A motor shaft must turn the spindle of its encoder without play, since one count is only 0.011 degrees. Both ends are steel and slotted across, 4 mm wide and 6 mm deep, with a 1 mm lead-in; the shaft's end is 15 mm across and the spindle's 12.5 mm. The slots stand square to each other and the ends face each other 3.5 mm apart, a distance that may stray by 0.5 mm either way. The axes may be slightly out of line. Drag and acceleration of the spindle come to less than 20 N mm, at up to 3,000 rpm. The joint is greased, must come apart by pulling the encoder straight off, and is needed 20,000 times a year.

Two square slots suit an Oldham cross: a disc with a tongue on each face, which slides sideways when the axes do not meet. The disc is 2 thick and leaves 0.75 at each face, more than the distance strays.

A plain tongue would need play to slide. I split each one into a stiff bar, 1.6 thick, and a leaf of 0.9. Two pads on the bar bear on one flank of the slot, and a bead on the leaf presses on the other. The bead is moulded 0.12 beyond the flank, which gives about 8 N. On the shorter tongue the pads sit 4.5 from the axis, so it takes 8 x 4.5 = 36 N mm before one lifts, against the 20 asked.

PA6-GF30 springs well enough for the leaf and runs on greased steel. It is injection moulded, and two slides form the beads, which a straight pull could not release.

CAD program (build123d, mm):

```python
"""Coupling. Greased Oldham cross: one sprung tongue in the shaft's slot, the other in the spindle's."""

from build123d import *

TAIL_D = 15
SLOT_W = 4
COUPLING_D, COUPLING_T, TONGUE_H, TONGUE_T, TONGUE_DRAFT = 15, 2, 6, 1.6, 0.5
PAD_W, PAD_H = 1.5, 0.15  # two on a tongue bear on one flank of the slot
LEAF_T, LEAF_PLAY, BEAD_R, BEAD_AT, LEAF_PRESS = 0.9, 0.05, 0.4, 5.3, 0.12  # a leaf presses on the other flank with 8 N, and follows wear
SPINDLE_HEAD_D = 12.5


def outline(corners, plane=Plane.XY):
    """A sketch through (x, y) corners; a third number rounds that corner."""
    if sum(a[0] * b[1] - a[1] * b[0] for a, b in zip(corners, corners[1:] + corners[:1])) < 0:
        corners = corners[::-1]
    with BuildSketch(plane) as sketch:
        Polygon(*[corner[:2] for corner in corners], align=None)
        for x, y, radius in (corner for corner in corners if len(corner) == 3):
            fillet(sketch.vertices().sort_by_distance((x, y, 0))[0], radius)
    return sketch.sketch


BACK = Rot(Y=180)


def tongue(length):
    """Along X: a stiff bar with two pads, and beside it a leaf whose bead is drawn as moulded, a little into the slot's flank."""
    flank, tip = SLOT_W / 2, TONGUE_H - 0.2
    with BuildPart() as part:
        with BuildSketch(), Locations((0, PAD_H + TONGUE_T / 2 - flank)):
            RectangleRounded(length, TONGUE_T, 0.4)
        extrude(amount=TONGUE_H, taper=TONGUE_DRAFT)
        chamfer(part.edges().group_by(Axis.Z)[-1], 0.3)
        for side in (-1, 1):
            pad = [(-flank, 0), (-flank, tip - 0.8), (0.5 - flank, tip), (1 - flank, tip), (1 - flank, 0)]
            extrude(outline(pad, Plane.YZ.offset(side * (length - PAD_W - 1) / 2)), PAD_W / 2, both=True)
        with BuildSketch(), Locations((0, flank - LEAF_PLAY - LEAF_T / 2)):
            Rectangle(length - 1, LEAF_T)
        extrude(amount=TONGUE_H, taper=TONGUE_DRAFT)
        with BuildSketch(Plane.YZ), Locations((flank + LEAF_PRESS - BEAD_R, BEAD_AT)):
            Circle(BEAD_R)
        extrude(amount=length / 2 - 1, both=True)
    return part.part


with BuildPart() as cross:
    Cylinder(COUPLING_D / 2, COUPLING_T)
    for side, length in ((Rot(Z=90), TAIL_D - 2), (BACK, SPINDLE_HEAD_D - 1)):
        with Locations(side * Pos(Z=COUPLING_T / 2)):
            add(tongue(length))

result = cross.part
```
